A floor plate on which small loose parts are shaken, photographed from above and picked by a robot.

- It lies in an aluminium tray. Datum: centre of the eight M4 threads under the tray's floor, at x = ±68 and ±204, y = ±135.
- Tray walls: inside faces at y = ±148 and x = -287, with 2 mm bend radii at the floor. A flat divider stands at x = 285. The other compartment is the mirror image, and one plate must serve both.
- A lamp shines up through a 190 × 240 mm opening in the tray's floor, centred at x = -174. The parts must show as dark shapes.
- Shaken upright at up to 3.6 g; parts weigh up to 0.2 kg and must not be scratched.
- 10 to 40 °C, fitted at 20 °C.
- Changed by hand for each new part.
- 160 a year.

Light has to pass, parts must not be marked, and the plate must be cheap to replace. Natural acetal sheet does all three: it is translucent, tough and slippery. Laser cutting needs no tool, so a plate can be cut to order.

The plate is 567 × 291 × 6 mm. The thickness bridges the 190 mm opening without a support that would throw a shadow.

Acetal grows about 87 millionths per kelvin more than the aluminium tray. Over 20 K, a screw at x = 204 is out by 0.35 mm, more than the 0.25 mm play of a 4.5 mm hole. The four outer holes are therefore slots, 2 mm longer. The inner four stay round and place the plate; over 20 K their shift of 0.26 mm just uses up the play.

At the edges 1.5 mm is left to the divider and 0.5 mm to the side bends; growth takes 0.5 and 0.25 mm. The outline and holes are symmetrical, so the plate fits either compartment.

The model, in CadQuery:

```python
"""Pick plate."""

import cadquery as cq

PICK_T = 6
PICK_PLATE = (567, 291)
PICK_PITCH = (136, 270)
CLEAR = {3: 3.4, 4: 4.5, 5: 5.5, 6: 6.6, 8: 9, 10: 11, 12: 13.5, 16: 17.5}  # ISO 273 medium

result = (
    cq.Workplane("XY")
    .box(*PICK_PLATE, PICK_T, centered=(True, True, False))
    .edges("|Z")
    .fillet(1)
    .faces(">Z")
    .workplane(origin=(0, 0, PICK_T))
    .rarray(*PICK_PITCH, 2, 2)
    .hole(CLEAR[4])
    .faces(">Z")
    .workplane(origin=(0, 0, PICK_T))
    .rarray(3 * PICK_PITCH[0], PICK_PITCH[1], 2, 2)
    .slot2D(2 + CLEAR[4], CLEAR[4])
    .cutThruAll()
)
```
